- Left side of the fork that carries a robot's gripper at the wrist. It also houses electronics. The wrist's drive sits on the other side.
- Datum: the wrist axis; x forward, y up, distances outward (-z) from the fork's middle.
- Fork block: flat face 50 mm out, x = -205 to -155, y = -14 to 86. It has four M8 threads at x = -194 and -169, y = 2 and 64, and a 16.25 mm cable hole at (-181, 38).
- Wrist bearing: 30 x 55 x 13, from 51 to 64 mm out, with a 1 mm shim pack behind its outer ring. The wrist's moving flange reaches 49.
- Ring encoder, 62 mm across and 9 thick, round the axis outside the bearing.
- Servo drive, 64 x 36 x 20, centred at (-105, 54), on two M3 52 mm apart.
- A flat cover, 105 mm out at its outer face, must seal.
- Load: 0.9 kN at the bearing, jolts included. Rain.
- 12 a year.

The cheek is a bracket and a box at once, so it is one tray milled from 7075-T6 plate on both sides: floor 7 mm, walls 8, rim 101 mm out.

The load acts 181 mm ahead of the bolts' centre: 0.9 kN x 0.181 = 163 N m. Four countersunk M8 at 33 mm from that centre share it, about 1.2 kN each. The load itself adds 0.2 kN downward to each, which makes 1.3 kN on the front two, and friction holds that. Their heads sink into the floor and leave the inside free.

The floor alone is too thin for the bearing. A 63 mm boss raises it, with a seat 15 mm deep for ring and shim pack. A 3 mm lip behind them takes the preload, and the encoder is glued on the boss's end.

The outline is a 56 mm radius round the wrist, which encloses encoder and wall, and a straight body back to the fork block. The walls carry seven M4 threads for the cover, with 2 mm of metal on either side.

CAD program (CadQuery, mm):

```python
"""Left cheek."""

import math
import cadquery as cq


def polar(radius, angle, centre=(0, 0)):
    return (centre[0] + radius * math.cos(math.radians(angle)), centre[1] + radius * math.sin(math.radians(angle)))


def grid(firsts, seconds):
    return [(a, b) for a in firsts for b in seconds]


TIGHT = 0.01  # bearing seats k5 and N7
WALL = 8
WRIST_DROP = -10
TUBE_Y = 28
CHEEK_IN = 50
CHEEK_FLOOR = 57
CHEEK_RIM = 101
CHEEK_R = 56
CHEEK_REAR = -236
CHEEK_TOP = 86
CHEEK_FOOT = -22
FORK_TUBE = TUBE_Y - WRIST_DROP
FORK_BOLTS = grid((-194, -169), (2, 64))
FORK_HOLE = (-181, FORK_TUBE)
CHEEK_SCREWS = [
    *grid((-215, -120, -20), (CHEEK_TOP - WALL / 2,)),
    *grid((-215, -120), (CHEEK_FOOT + WALL / 2,)),
    polar(CHEEK_R - WALL / 2, -90),
    (CHEEK_R - WALL / 2, 25),
]
CHEEK_DRIVE = (-105, 54)
CHEEK_DRIVE_SCREWS = [(CHEEK_DRIVE[0] + u, CHEEK_DRIVE[1]) for u in (-26, 26)]


def wrap(plane, *circles):
    """The line of a belt that runs anticlockwise round circles (a, b, radius); a negative radius bends it inward."""
    normals = [
        math.degrees(math.atan2(q[1] - p[1], q[0] - p[0]) - math.acos((p[2] - q[2]) / math.dist(p[:2], q[:2])))
        for p, q in zip(circles, circles[1:] + circles[:1])
    ]
    belt = plane
    for k, (a, b, radius) in enumerate(circles):
        sweep = (normals[k] - normals[k - 1]) % 360 - (360 if radius < 0 else 0)
        start, middle, end = (polar(radius, normals[k - 1] + sweep * t, (a, b)) for t in (0, 0.5, 1))
        belt = belt.lineTo(*start) if k else belt.moveTo(*start)
        belt = belt.threePointArc(middle, end)
    return belt.close()


def cheek_outline(level, inset=0):
    corner = 17
    return wrap(
        cq.Workplane("XY", origin=(0, 0, level)),
        (CHEEK_REAR + corner, CHEEK_FOOT + corner, corner - inset),
        (-62, CHEEK_FOOT - 14, -14 - inset),
        (0, 0, CHEEK_R - inset),
        (CHEEK_R - corner, CHEEK_TOP - corner, corner - inset),
        (CHEEK_REAR + corner, CHEEK_TOP - corner, corner - inset),
    )


WRIST_BEARING_AT, WRIST_SHIM = CHEEK_IN + 1, 1  # a shim pack behind each outer ring sets the bearings' preload and the worm wheel's plane
CHEEK_BOSS = WRIST_BEARING_AT + 16 + WRIST_SHIM

# Drawn with z outward from the fork's middle and mirrored at the end, so that its outward is -z.
floor = cq.Workplane("XY", origin=(0, 0, CHEEK_FLOOR))
rim = cq.Workplane("XY", origin=(0, 0, CHEEK_RIM))

body = (
    cheek_outline(CHEEK_IN)
    .extrude(CHEEK_RIM - CHEEK_IN)
    .cut(cheek_outline(CHEEK_FLOOR, WALL).extrude(CHEEK_RIM - CHEEK_FLOOR))
    .union(floor.circle(31.5).extrude(CHEEK_BOSS - CHEEK_FLOOR))
)

# A bored seat with its lead-in, and the bore through the boss
seat_radius = 55 / 2 - TIGHT
seat_end = CHEEK_IN + 14 + WRIST_SHIM
bore = (
    cq.Workplane("XZ")
    .polyline([
        (0, CHEEK_IN),
        (seat_radius + 0.5, CHEEK_IN),
        (seat_radius, CHEEK_IN + 0.5),
        (seat_radius, seat_end),
        (49 / 2, seat_end),
        (49 / 2, CHEEK_BOSS),
        (0, CHEEK_BOSS),
    ])
    .close()
    .revolve(360, (0, 0), (0, 1))
)
body = body.cut(bore)

# Clearance holes, countersunk for ISO 10642
body = body.copyWorkplane(floor).pushPoints(FORK_BOLTS).cskHole(9, 2 * 1.12 * 8, 90)
body = body.copyWorkplane(floor).pushPoints([FORK_HOLE]).hole(16.25)
body = body.copyWorkplane(floor).pushPoints(CHEEK_DRIVE_SCREWS).hole(3)

# Blind threads, drilled deeper than they are tapped
body = body.copyWorkplane(rim).pushPoints(CHEEK_SCREWS).cboreHole(3.3, 4, 9, depth=9 + 2.5 * 0.7)

result = body.mirror("XY")
```
